- Body of a child-size left demonstration hand; 10 a year; at most 75 wide.
- Datum: wrist face z = 0, fingers upward, palm side −Y; mm.
- Finger hubs, radius 6.5, on a 2 mm pin at y = 0, z = 60: 12 wide at x = −23.5, −7.5 and 8.5, 10 wide at x = 22. They bend 75°. A 1.5 mm pin for their links lies at y = 2.0, z = 62.5.
- A 0.8 mm elastic straightens each finger: it comes off the back of the hub at y = 5.4, 1.35 toward +X from the hub's middle, and is knotted inside the palm.
- Thumb: 14.4 ball at (−16, −21.5, 20), on a 2 mm cross pin rising 6° toward +X, set by hand between 17° and 80° from Z; a 9 × 2 O-ring behind it gives friction.
- Four 2.5 mm cord tubes run from under the hubs to the wrist's centre; cords pull up to 4 N.
- Wrist: collar recess 26.5 across, 1.5 deep, flat 11.25 from the axis at −Y; three M3 screws on an 8.3 radius, one at +Y.
- Visitors push a finger pad with 5 N, 52 from its knuckle.

Tubes that bend through a hollow body, and a socket with a seat behind it, rule out simple machining, and ten a year won't pay for a mould. I sinter it in PA12.

The hand is 65 mm wide, with a 2.8 mm wall. The front is left open for a cover, which lets out the powder and lets the tubes be threaded.

Five lugs stand between and beside the hubs with 0.3 mm of play a side; the thinnest is 1.9 mm at the 2 mm pin. At the link pin the sloping shoulder leaves the thumb-side lug only 1.4 mm. Both long pins slide in from the thumb side. Their bores are eased in the middle and tight only in the far lug, so neither has to be driven across the whole hand. Sintering can't hold such fits, so these bores are reamed afterwards: for the 2 mm pin to 2.02 in the thumb-side lug and 1.98 in the far one, for the link pin to 1.52 and 1.48. The thumb pin's bore is reamed to 1.98.

Each tube stops in a notch under its hub, so the cord turns on the tube's mouth.

The thumb's socket has a 7.5 mm radius. A seat behind it squeezes the O-ring by 0.56 mm, or 28%, and a 4 mm peg stops the thumb. The base has a flatted spigot and holes for three inserts.

The part in FreeCAD (millimetres):

```python
"""Palm."""

import FreeCAD as App
import Part
from FreeCAD import Vector
from math import cos, dist, pi, radians, sin, sqrt, tan

PALM_L = 60
THUMB_SHUT = 17
SIDE_PLAY = 0.3
PIN_D = 2
PIN_SLIDES = (2, 2.02)  # this and the next two lines: bores as sintered, then as reamed
PIN_TIGHT = (1.96, 1.98)
LINK_PIN_D, LINK_PIN_SLIDES, LINK_PIN_TIGHT = 1.5, (1.5, 1.52), (1.46, 1.48)
FINGERS = {"index": (-23.5, 24, "full", 0), "middle": (-7.5, 28, "full", 16), "ring": (8.5, 24, "full", 16), "little": (22, 20, "slim", 0)}
HUB_W = {"full": 12, "slim": 10}
HUB_R = 6.5
CRANK = 3.2
CRANK_KNUCKLE = 51
ELASTIC_D = 0.8
ELASTIC_X = 1.35
ELASTIC_WAY = 1.8
HUB_DRUM = 5
THUMB_AT, THUMB_LEAN = (-16, -21.5, 20), -6
THUMB_BALL_R = 7.2
THUMB_ROOT_R = 6.4
THUMB_SHANK = 27
THUMB_RING_D, THUMB_RING_CORD, THUMB_RING_BACK = 9, 2, 5.3  # squeezed by 28%
THUMB_STOP_HALF, THUMB_STOP_W = 16, 4  # half the stop peg's angle, and its width
PALM_ROWS = [(0, 16.5, -16.5, 16.5, 2), (4, 19.8, -16.3, 16, 2.1), (8, 22.4, -16, 15.5, 2.25), (13, 24.9, -15.5, 14.9, 2.45),
             (18, 27, -15, 14.4, 2.65), (24, 29, -14.5, 14, 2.9), (30, 30.5, -14, 13.6, 3.1), (36, 31.5, -13.4, 13, 3.4), (42, 32.2, -12.8, 12.3, 3.8),
             (48, 32.5, -12, 11.5, 4.2), (54, 32.5, -11.1, 10.6, 4.8), (60, 32.3, -10.1, 9.7, 5.2), (66, 31.6, -9, 8.8, 5.5)]
MOUND_Y, MOUND_TOP_R, MOUND_FOOT_R, MOUND_HEEL = -28.5, 6.5, 21.5, 6
MOUND_FLANK = 6  # fullness of its outer side, which holds the thumb's pin
SOCKET_RIM_Y = -27
PALM_WALL, PALM_FLOOR, PALM_ROOF = 2.8, 7, 50
DECK_Z, LUG_TOP = PALM_L - 4.2, PALM_L + 5.3
CORD_HOLE_Y, CORD_HOLE_Z, CORD_RAKE = -7, DECK_Z - 2, 22  # where the cord turns, at the bottom of its notch
LINER_D = 2.5
LINER_WAY = 7.8
COVER_T, COVER_GAP, COVER_LEDGE = 1.6, 0.3, 1.6
COVER_OUTLINE = [(-19.5, 53, 4), (25, 53, 7), (18, 27, 40), (16, 4.5, 5.3), (4.7, 4.5, 5.3), (4.7, 35.5, 17), (-19.5, 40.5, 4)]  # x, z, corner radius
COVER_SCREWS = [(16.6, -10, 46, 6.5), (10.5, -12.2, 10.2, 4.7)]  # the head's seat, and the recess's diameter
PILOT_D = 1.7
BOSS_D = 6
REGISTER_D, REGISTER_H, REGISTER_FLAT = 26, 1.5, 11
WRIST_SCREWS = 3
WRIST_SCREW_R = 8.3
INSERT_D, INSERT_L = 4, 5


def polar(radius, angle):
    return radius * cos(radians(angle)), radius * sin(radians(angle))


LINK_FOOT = polar(CRANK, CRANK_KNUCKLE)


def side(x=0):
    """Sketch plane (y, z), facing +X."""
    return App.Placement(Vector(x, 0, 0), App.Rotation(Vector(0, 1, 0), Vector(0, 0, 1), Vector(1, 0, 0)))


def front(y=0):
    """Sketch plane (x, z), facing -Y."""
    return App.Placement(Vector(0, y, 0), App.Rotation(Vector(1, 0, 0), 90))


def outline(plane, corners, grow=0):
    """A polygon of corners (u, v) or (u, v, radius); one that grows has all its corners rounded."""
    area = sum(a[0] * b[1] - a[1] * b[0] for a, b in zip(corners, corners[1:] + corners[:1]))
    if area < 0:
        corners = corners[::-1]
    points = [Vector(c[0], c[1], 0) for c in corners]
    bends = []  # start, middle and end of each corner's arc
    for i, (u, v, *radius) in enumerate(corners):
        corner = points[i]
        if radius:
            before = (points[i - 1] - corner).normalize()
            after = (points[(i + 1) % len(points)] - corner).normalize()
            half = before.getAngle(after) / 2
            inward = (before + after).normalize()
            reach = radius[0] / tan(half)
            centre = corner + inward * (radius[0] / sin(half))
            grown = radius[0] + (grow if after.cross(before).z > 0 else -grow)
            start = centre + (corner + before * reach - centre) * (grown / radius[0])
            end = centre + (corner + after * reach - centre) * (grown / radius[0])
            bends.append((start, centre - inward * grown, end))
        else:
            bends.append((corner, None, corner))
    edges = []
    for i, (start, middle, end) in enumerate(bends):
        edges.append(Part.LineSegment(bends[i - 1][2], start).toShape())
        if middle is not None:
            edges.append(Part.Arc(start, middle, end).toShape())
    return Part.Face(Part.Wire(edges)).transformed(plane.toMatrix())


def sector(plane, inner, outer, start, end):
    a, b, c = [Vector(*polar(inner, angle), 0) for angle in (start, (start + end) / 2, end)]
    d, e, f = [Vector(*polar(outer, angle), 0) for angle in (start, (start + end) / 2, end)]
    edges = [Part.Arc(d, e, f), Part.LineSegment(f, c), Part.Arc(c, b, a), Part.LineSegment(a, d)]
    return Part.Face(Part.Wire([edge.toShape() for edge in edges])).transformed(plane.toMatrix())


def oval_points(half_u, half_v, fullness, middle=(0, 0), count=24):
    """Points round a section: fullness 2 is an ellipse, 6 nearly square."""
    ways = [polar(1, 90 + 360 * i / count) for i in range(count)]
    reach = [(abs(u) ** fullness + abs(v) ** fullness) ** (-1 / fullness) for u, v in ways]
    return [(middle[0] + half_u * u * r, middle[1] + half_v * v * r) for (u, v), r in zip(ways, reach)]


def section(z, points):
    curve = Part.BSplineCurve()
    curve.interpolate(Points=[Vector(x, y, z) for x, y in points], PeriodicFlag=True,
                      Parameters=[float(i) for i in range(len(points) + 1)])
    return Part.Wire([curve.toShape()])


def rod(start, end, diameter):
    way = Vector(end) - Vector(start)
    return Part.makeCylinder(diameter / 2, way.Length, Vector(start), way)


SOCKET = App.Placement(Vector(*THUMB_AT), App.Rotation(Vector(0, 1, 0), THUMB_LEAN))


def palm_body(inset=0):
    """The palm's skin with the ball of the thumb, or the room so far inside it."""
    sections = []
    for z, half, face, back, fullness in PALM_ROWS:
        points = []
        for x, y in oval_points(half - inset, (back - face) / 2 - inset, fullness, (0, (face + back) / 2), 48):
            if y < 0 and not inset:
                near = min(max((MOUND_FOOT_R - dist((x, z), THUMB_AT[::2])) / (MOUND_FOOT_R - MOUND_TOP_R), 0), 1)
                y += (MOUND_Y - y) * sin(near * pi / 2) ** 2 * (1 - (1 - y / face) ** MOUND_FLANK) * min(z / MOUND_HEEL, 1)
            points.append((x, y))
        sections.append(section(z, points))
    return Part.makeLoft(sections, True, False, False, 8)


def cover_layer(grow):
    """All that lies in front of the cover's seat, within its outline."""
    layer = outline(front(-3), COVER_OUTLINE, grow).extrude(Vector(0, -20, 0))
    return layer.cut(palm_body(COVER_T))


def palm_room():
    """The hollow of the palm, round the cover's two screw pillars"""
    room = palm_body(PALM_WALL).common(Part.makeBox(80, 60, PALM_ROOF - PALM_FLOOR, Vector(-40, -30, PALM_FLOOR)))
    room = room.fuse(outline(front(-7.5), COVER_OUTLINE, -COVER_LEDGE).extrude(Vector(0, -15, 0)))
    for x, y, z, _ in COVER_SCREWS:
        room = room.cut(rod((x, y + COVER_T, z), (x, y + COVER_T + 30, z), BOSS_D + 1))
    return room


def cord_point(x, depth):
    """A point of a cord's channel, so far below its mouth."""
    return Vector(x, CORD_HOLE_Y, CORD_HOLE_Z) + Vector(0, *polar(depth, CORD_RAKE - 90))


def register():
    """The flatted spigot that centres and clocks the palm on the collar"""
    spigot = Part.makeCylinder(REGISTER_D / 2, REGISTER_H, Vector(0, 0, -REGISTER_H))
    return spigot.cut(Part.makeBox(REGISTER_D, 10, REGISTER_H, Vector(-REGISTER_D / 2, -REGISTER_FLAT - 10, -REGISTER_H)))


def knuckle_pocket(x, half):
    """Room for a finger's hub, open to the top, front and back."""
    radius = HUB_R + 0.5
    deck_end = -sqrt(radius ** 2 - (PALM_L - DECK_Z) ** 2)
    a, b, c, d, e, f = [Vector(x - half, y, z) for y, z in (
        (-15, DECK_Z), (deck_end, DECK_Z), (radius, PALM_L), (15, PALM_L), (15, LUG_TOP + 3), (-15, LUG_TOP + 3))]
    edges = [Part.LineSegment(a, b), Part.Arc(b, Vector(x - half, 0, PALM_L - radius), c), Part.LineSegment(c, d),
             Part.LineSegment(d, e), Part.LineSegment(e, f), Part.LineSegment(f, a)]
    return Part.Face(Part.Wire([edge.toShape() for edge in edges])).extrude(Vector(2 * half, 0, 0))


WRIST_SCREW_PLACES = [polar(WRIST_SCREW_R, 90 + 360 * i / WRIST_SCREWS) for i in range(WRIST_SCREWS)]

palm = palm_body()
crown = [(SOCKET_RIM_Y, -1), (20, -1), (20, DECK_Z - 5), (4.5, LUG_TOP, 6), (-4.5, LUG_TOP, 4), (-7.5, DECK_Z + 2, 2), (SOCKET_RIM_Y, DECK_Z - 10)]
palm = palm.common(outline(side(-40), crown).extrude(Vector(80, 0, 0)))
shoulder = [(40, -1), (40, PALM_L - 9), (29, LUG_TOP, 2), (26, LUG_TOP + 1)]
shoulders = shoulder + [(-x, *rest) for x, *rest in shoulder[::-1]]
palm = palm.common(outline(front(-40), shoulders).extrude(Vector(0, 80, 0)))
palm = palm.fuse(register())
palm = palm.cut(cover_layer(COVER_GAP))
palm = palm.cut(palm_room())
palm = palm.cut(rod((0, 0, -REGISTER_H), (0, 0, PALM_FLOOR + 1), LINER_WAY))
for x, _, build, _ in FINGERS.values():
    # Pocket between two knuckle lugs, with a deck in front
    palm = palm.cut(knuckle_pocket(x, HUB_W[build] / 2 + SIDE_PLAY))
    # Notch in which the cord leaves the palm; the liner butts against its sides, so that the cord turns on PTFE only
    notch = [(-15, DECK_Z - 1.2), (CORD_HOLE_Y - 3, DECK_Z - 1.5), (CORD_HOLE_Y - 1.3, CORD_HOLE_Z - 0.6), (CORD_HOLE_Y, CORD_HOLE_Z - 1.3),
             (CORD_HOLE_Y + 0.9, CORD_HOLE_Z - 0.3), (CORD_HOLE_Y + 0.9, DECK_Z + 1), (-15, DECK_Z + 1)]
    palm = palm.cut(outline(side(x - 0.9), notch).extrude(Vector(1.8, 0, 0)))
    # The liner's seat and the elastic's hole
    back = HUB_DRUM + ELASTIC_D / 2
    palm = palm.cut(rod(cord_point(x, 0), cord_point(x, 7), LINER_D + 0.4))
    palm = palm.cut(rod((x + ELASTIC_X, back, PALM_L - 1), (x + ELASTIC_X, back - 1, PALM_ROOF - 1), ELASTIC_WAY + 0.2))
# Both long pins slide in from the thumb side and are pressed for their last few millimetres only, into the far lug
for (y, z), tight, slides, free in (((0, 0), PIN_TIGHT[0], PIN_SLIDES[0], PIN_D + 0.3), (LINK_FOOT, LINK_PIN_TIGHT[0], LINK_PIN_SLIDES[0], LINK_PIN_D + 0.3)):
    reach = FINGERS["little"][0]
    palm = palm.cut(rod((reach, y, PALM_L + z), (40, y, PALM_L + z), tight))
    palm = palm.cut(rod((-40, y, PALM_L + z), (-reach, y, PALM_L + z), slides))
    palm = palm.cut(rod((-reach, y, PALM_L + z), (reach, y, PALM_L + z), free))
for x, y, z, _ in COVER_SCREWS:
    palm = palm.cut(rod((x, y, z), (x, y + 11, z), PILOT_D))
# Thumb socket
bore, seat, floor = THUMB_BALL_R + SIDE_PLAY, THUMB_RING_BACK + THUMB_RING_CORD / 2, THUMB_BALL_R + 0.5
ring = THUMB_RING_D / 2 + THUMB_RING_CORD
socket = [(0, -8), (bore, -8), (bore, 2.5), (ring, 4), (ring, seat), (4.8, seat), (3, floor), (0, floor)]
hollow = outline(App.Placement(), socket).revolve(Vector(0, 0, 0), Vector(0, 1, 0), 360)
palm = palm.cut(hollow.transformed(SOCKET.toMatrix()))
root = THUMB_ROOT_R + SIDE_PLAY
slot = Part.Wire([Part.Arc(Vector(root, 0, 0), Vector(0, root, 0), Vector(-root, 0, 0)).toShape(),
                  Part.LineSegment(Vector(-root, 0, 0), Vector(-root, -10, 0)).toShape(),
                  Part.Arc(Vector(-root, -10, 0), Vector(0, -10 - root, 0), Vector(root, -10, 0)).toShape(),
                  Part.LineSegment(Vector(root, -10, 0), Vector(root, 0, 0)).toShape()])
shut = SOCKET * App.Placement(Vector(0, 0, 0), App.Rotation(Vector(1, 0, 0), THUMB_SHUT - 1))
palm = palm.cut(Part.Face(slot).extrude(Vector(0, 0, THUMB_SHANK)).transformed(shut.toMatrix()))
peg = sector(side(-THUMB_STOP_W / 2), 5.6, floor + 0.5, -THUMB_STOP_HALF, THUMB_STOP_HALF).extrude(Vector(THUMB_STOP_W, 0, 0))
palm = palm.fuse(peg.transformed(SOCKET.toMatrix()))
palm = palm.cut(rod((-16, 0, 0), (16, 0, 0), PIN_TIGHT[0]).transformed(SOCKET.toMatrix()))
for x, y in WRIST_SCREW_PLACES:
    palm = palm.cut(Part.makeCylinder(INSERT_D / 2, INSERT_L + 1.5, Vector(x, y, -REGISTER_H)))

result = palm
Part.show(result)
```
